This piece fixes a toy robot's arm drive to the side of its torso. The torso is two half shells that close on a vertical seam through the piece's axis.

Datum: the floor of the arm drive's socket, z outward along the axis, in mm.
- Socket: 14.1 square, 3.5 deep. Behind its 1.5 floor sits the head of a 2.2 × 6.5 screw, driven inward on the axis.
- Torso wall: z = −3.5 to −5 on the axis in the front half, and to −4.9 in the rear half. Its faces are shallow cones: the outer one lies 0.3 further in at 15.5 radius, the inner one 0.2 at 14 radius. Second wall: z = −11.5 to −12.7. Both have openings 14.2 fore and aft, split at the seam. These are 14.04 high at their front and rear ends and, as their sides lean by 4°, 15.03 at the seam.
- Between the walls there is a round room of 15 radius.
- Load: up to 0.18 N·m in twist and in bending, from a stalled arm.
- It must not pull out once the torso is closed.
- 120,000 a year.

The torso closes round this piece, so it can be trapped instead of screwed in. A 19 mm square flange behind the outer wall keeps it from pulling out. It is drawn 0.14 mm behind the front half's wall on the axis, but at the flange's corners, 12.1 mm out, that wall lies 0.17 mm further in. The closing front half therefore pushes the piece in by 0.03 mm, which it is free to do, and about 0.1 mm of play is left between that wall and the arm drive. The rear half's wall is 0.1 mm thinner and clears the flange's corners by 0.07 mm as drawn.

A 14 mm square body stands in the openings and bears near its corners, which stops it from turning by more than about 1° each way. It runs back to z = −13.1, through the second wall. The two walls are about 7.9 mm apart at their middles, so 0.18 N·m of bending gives 180/7.9 = 23 N on each. On the outer wall alone, the piece would rock in a 1.5 mm edge.

It is moulded in ABS and hollowed from the back to walls of 1.3 to 1.6 mm. A central boss is left for the screw, which enters by 5 mm into a 5.8 mm pilot. The peg's end is chamfered by 0.5 mm so that it finds the socket. It parts at the back of the flange and needs no slides.

The part in CadQuery (millimetres):

```python
"""Shoulder mount. Its square peg points along z, and ends on z = 0."""

import math
import cadquery as cq

WALL = 1.5
THIN_WALL = 1.3
DRAFT = 1.5
RIB_DRAFT = 0.6
SCREW_D = 2.2
PILOT_D = 1.8
BOSS_D = 4.4
LEAD_IN = 0.5  # chamfer on pegs and sockets
SWIVEL_X = 69
BULKHEAD_U = 44
BRACKET_Z = -16.4
HORN_HALF = 7
SOCKET_DEPTH = 3.5
SHOULDER_FACE = SWIVEL_X + BRACKET_Z


def square(half, z, radius):
    """A square outline at z, with rounded corners."""
    wire = cq.Workplane("XY", origin=(0, 0, z)).rect(2 * half, 2 * half).val()
    return wire.fillet2D(radius, wire.Vertices())


def turned(profile):
    """A solid of revolution from (radius, height) corners."""
    return cq.Workplane("XZ").polyline(profile).close().revolve(360, (0, 0, 0), (0, 1, 0))


def pin(d, z0, z1, draft):
    """Round, d across at z0; a positive draft narrows it toward z1."""
    return turned([(0, z0), (d / 2, z0), (d / 2 - math.tan(math.radians(draft)) * abs(z1 - z0), z1), (0, z1)])


def slab(half, z0, z1, draft, radius):
    """A square block with these sides at z0; a positive draft narrows it toward z1."""
    by = math.tan(math.radians(draft)) * abs(z1 - z0)
    return cq.Workplane(obj=cq.Solid.makeLoft([square(half, z0, radius), square(half - by, z1, radius)], True))


def pilot(depth):
    """For a thread-forming screw, with a lead-in."""
    lean, r = math.tan(math.radians(RIB_DRAFT)), PILOT_D / 2
    return turned([(0, 1), (SCREW_D / 2, 1), (SCREW_D / 2, 0), (r, -0.4), (r - depth * lean, -depth), (0, -depth)])


def square_peg(foot, end):
    """Keys into a link's socket; its end is chamfered."""
    lean, edge = math.tan(math.radians(RIB_DRAFT)) * (end - foot), end - LEAD_IN
    sections = [
        square(HORN_HALF, foot, 1),
        square(HORN_HALF - lean, edge, 1),
        square(HORN_HALF - lean - LEAD_IN, end, 1),
    ]
    return cq.Workplane(obj=cq.Solid.makeLoft(sections, True))


MOUNT_FOOT = -SOCKET_DEPTH - WALL - 0.14

foot, tail = MOUNT_FOOT, BULKHEAD_U - 1 - SHOULDER_FACE - SOCKET_DEPTH
mount = (
    slab(9.5, foot - THIN_WALL, foot, DRAFT, 3)
    .union(square_peg(foot - 0.5, 0))
    .union(slab(HORN_HALF, foot - 1, tail, RIB_DRAFT, 1))
    .cut(slab(5.6, tail - 1, -THIN_WALL, 1, 1))
    .union(pin(BOSS_D + 0.4, -1, foot - THIN_WALL - 0.6, 1))
    .cut(pilot(5.8))
)

result = mount
```
